- Swinging gate that opens and shuts a flow of steel shot, grains up to 1.2 mm, 260 kg/min. Shot must not jam it.
- Datum: the spindle's axis and its shoulder. The spindle ends in an 11 mm square, 4.7 mm high, with an M6 screw and an 18 mm washer on top.
- Above, a nozzle with a 50 mm bore ends 9 mm over the shoulder, 70 mm from the axis.
- It turns 60° from shut to open and springs shut in 0.1 s; the actuator gives 20 N m.
- The round chamber has a 237 mm bore, centred 35 mm from the axis toward the nozzle.
- Resting shot slopes at 25° and presses with about 25 N.
- 20 a year.

A gate that slides on its seat would grind grains and jam, so this one touches nothing. At 5 mm thick it leaves 4 mm under the nozzle, more than three grains. Shot fills that gap, spreads 4 / tan 25° = 9 mm and stops. The shut gate reaches 20 mm past the bore all round, so nothing runs over.

A 50 mm port sits 60° round from the closed area, on the same 70 mm radius. Between bore and port 20 mm of metal remains when shut. The outline is the sector that the port's centre sweeps about the spindle, grown by 45 mm, and clears the chamber by 13 mm at either end of the swing.

Five millimetres also stands 0.3 mm above the spindle's square, so the screw clamps the gate and not the spindle. The square hole is 11.2 mm.

Shot scrubs the edges at every cycle, hence 450 HB wear plate, laser-cut and left flat.

The part in CadQuery (millimetres):

```python
"""Valve gate."""

from math import cos, radians, sin
import cadquery as cq

PORT_D = 50
GATE_T = 5
GATE_ARM = 70
GATE_SWING = 60
GATE_SQUARE = 11
GATE_RIM = PORT_D / 2 + 20


def polar(r, angle):
    return r * cos(radians(angle)), r * sin(radians(angle))


def sector(start, end, grown):
    """What the gate's port sweeps about the pivot between two angles, grown all round."""
    return (
        cq.Workplane("XY")
        .lineTo(*polar(GATE_ARM, start))
        .threePointArc(polar(GATE_ARM, (start + end) / 2), polar(GATE_ARM, end))
        .close()
        .offset2D(grown)
    )


gate = sector(-90 - GATE_SWING, -90, GATE_RIM).extrude(GATE_T)
openings = (
    cq.Workplane("XY")
    .rect(GATE_SQUARE + 0.2, GATE_SQUARE + 0.2)  # ISO 5211 square
    .moveTo(*polar(GATE_ARM, -90 - GATE_SWING))
    .circle(PORT_D / 2)
    .extrude(GATE_T)
)

result = gate.cut(openings)
```
